- Tie between the two front legs of a spraying drone, so that they don't spread on landing.
- Datum: middle of the bar, x along it.
- At each end it sits in a moulded tee with a seat for a 20 mm round, bottoming at about x = ±176.7.
- One M4 bolt per tee passes right through, at x = ±157.8; the two bolts are parallel.
- On slippery ground a bad landing pulls along the bar with about 300 N.
- Mud, farm chemicals and daily washing.
- 50,000 a year.

With only 300 N along it, this bar needs no more than stock tube: 20 x 1.5 mm in 6061-T6, sawn to 353.2 mm. That ends it just short of both seats' floors, so the bolts set the spacing.

The tube itself sees 300 N / 87 mm² = 3.4 MPa. The bolt holes work harder, at 300 N / (2 × 4 × 1.5 mm²) = 25 MPa, still far below yield. A solid bar would only add mass.

Both 4.2 mm holes are drilled right through in one jig, which keeps them parallel. Black paint covers the metal against washing and chemicals.

CAD program (CadQuery, mm):

```python
"""Front crossbar."""

import math

import cadquery as cq

BOTH = (1, -1)

LEG_D = 25
LEG_FOOT_X = 222
LEG_LEAN = 6.6
CROSSBAR_D, CROSSBAR_WALL, CROSSBAR_Z = 20, 1.5, 256
TEE_SEAT = 17
TEE_BOLT = 36
BOLT_HOLE_D = 4.2


def slope(angle):
    return math.tan(math.radians(angle))


# The right leg's axis at the height of the crossbar
leg_x = LEG_FOOT_X - (CROSSBAR_Z - LEG_D / 2) * slope(LEG_LEAN)
crossbar_half = round(leg_x - TEE_SEAT - 0.2, 1)

bolt_holes = (
    cq.Workplane("XZ")
    .pushPoints([(side * (leg_x - TEE_BOLT), 0) for side in BOTH])
    .circle(BOLT_HOLE_D / 2)
    .extrude(CROSSBAR_D, both=True)
)

result = (
    cq.Workplane("YZ", origin=(-crossbar_half, 0, 0))
    .circle(CROSSBAR_D / 2)
    .circle(CROSSBAR_D / 2 - CROSSBAR_WALL)
    .extrude(2 * crossbar_half)
    .cut(bolt_holes)
)
```
